At the end of a helicopter's tail boom, a cheek on each side carries the tail rotor's shaft. From the shaft's axis, two clamps on the boom lie 70 and 110 mm forward. Each offers a flat side with M3 threads 13 mm above and below the axis. On the right, an M3 screw also passes the cheek at 70 mm, on the axis, and pegs the boom. The shaft's bearing is 6 × 13 × 5 mm. A grease case 29.4 mm across beds on the inner face round the shaft. The right cheek also carries a control post on its outside, by M3 screws 26 mm forward and 11 up, and 38 forward and 11 down. Allow 120 N along the shaft: 40 of thrust, and 80 from the pitch control when its servo stalls. The shop makes 120 a year and would rather stock one kind.

The bearing sets the thickness: 5 mm of seat and a 1 mm lip outside it make 6 mm. I mill the cheek from aluminium and bore the seat in the same set-up, so that it is square to the face that lies on the clamps.

A 28 × 24 mm window between the clamps and a slot nearer the shaft save weight. If one cheek took all 120 N, the window would be the weakest place: 82 mm from the shaft, 5,900 N mm is left on 12 mm of height, or 82 MPa, well within the metal's strength. The slot stops 18 mm from the axis, outside the grease case's edge at 14.7. The peg's hole is 3.1 mm, closer than the 3.4 of the clamp screws, because it places the tail. Both cheeks have the threads for the post, so one kind serves left and right.

CAD program (FreeCAD, mm):

```python
"""Tail plate. The tail shaft is the z axis, and the face on top looks at the boom."""

import FreeCAD as App
import Part
from FreeCAD import Vector

Z = Vector(0, 0, 1)
SIDES = (1, -1)  # above and below the shaft's axis
CLEAR = {2: 2.4, 2.5: 2.9, 3: 3.4, 4: 4.5, 5: 5.5, 6: 6.6}  # ISO 273 medium
BEARING = {"625": (5, 16, 5), "685": (5, 11, 5), "686": (6, 13, 5), "688": (8, 16, 5), "6900": (10, 22, 6), "6801": (12, 21, 5), "6805": (25, 37, 7)}  # ISO 15
LEAD_IN = 0.3
PEG_HOLE = 3.1
BOND = 0.03
BOOM_Z = 410
TAIL_Y = 1060
BAND_SIDE_SCREW = 13
CASE_BAND_Y = (950, 990)
TAIL_PLATE_T = 6
TAIL_PLATE_H = 36
CRANK_ARMS = (32, 32)
POST_SCREWS = (6, 11)


def holes(part, d, depth, points, out=Z):
    """Holes that enter at the points, on a face that looks along out."""
    return part.cut([Part.makeCylinder(d / 2, depth, Vector(*p), -out) for p in points])


def seat(part, d, depth, point, out=Z):
    """A bore that fits, with its lead-in."""
    part = holes(part, d, depth, [point], out)
    return part.cut(Part.makeCone(d / 2 + LEAD_IN, d / 2 - LEAD_IN, 2 * LEAD_IN, Vector(*point), -out))


def upright_edges(shape, x_min, x_max):
    """The edges along z between two x positions."""
    return [e for e in shape.Edges
            if len(e.Vertexes) == 2
            and abs(e.Vertexes[0].Z - e.Vertexes[1].Z) > 1
            and x_min < e.CenterOfMass.x < x_max]


def slot(length, width, height, x):
    """A slot along x with round ends, centred on (x, 0)."""
    r = width / 2
    a = length / 2 - r
    wire = Part.Wire([
        Part.LineSegment(Vector(x - a, -r, 0), Vector(x + a, -r, 0)).toShape(),
        Part.Arc(Vector(x + a, -r, 0), Vector(x + a + r, 0, 0), Vector(x + a, r, 0)).toShape(),
        Part.LineSegment(Vector(x + a, r, 0), Vector(x - a, r, 0)).toShape(),
        Part.Arc(Vector(x - a, r, 0), Vector(x - a - r, 0, 0), Vector(x - a, -r, 0)).toShape(),
    ])
    return Part.Face(wire).extrude(Vector(0, 0, height))


CASE_SCREWS = [(y, BOOM_Z + s * BAND_SIDE_SCREW) for y in CASE_BAND_Y for s in SIDES]

front, thick = CASE_BAND_Y[0] - TAIL_Y - 8, TAIL_PLATE_T

part = Part.makeBox(14 - front, TAIL_PLATE_H, thick, Vector(front, -TAIL_PLATE_H / 2, 0))
part = part.makeFillet(16, upright_edges(part, 13, 15))
part = part.makeFillet(4, upright_edges(part, front - 1, front + 1))

window_x = sum(CASE_BAND_Y) / 2 - TAIL_Y
window = Part.makeBox(28, 24, thick, Vector(window_x - 14, -12, 0))
window = window.makeFillet(6, upright_edges(window, window_x - 15, window_x + 15))
part = part.cut(window)
part = part.cut(slot(44, 13, thick, -CRANK_ARMS[0] - 8))

part = holes(part, 11, thick, [(0, 0, thick)])
part = seat(part, BEARING["686"][1] + BOND, BEARING["686"][2], (0, 0, thick))
part = holes(part, CLEAR[3], thick, [(y - TAIL_Y, z - BOOM_Z, thick) for y, z in CASE_SCREWS])
part = holes(part, PEG_HOLE, thick, [(CASE_BAND_Y[1] - TAIL_Y, 0, thick)])
part = holes(part, 3, thick, [(s * POST_SCREWS[0] - CRANK_ARMS[0], s * POST_SCREWS[1], thick) for s in SIDES])

result = part.removeSplitter()
Part.show(result)
```
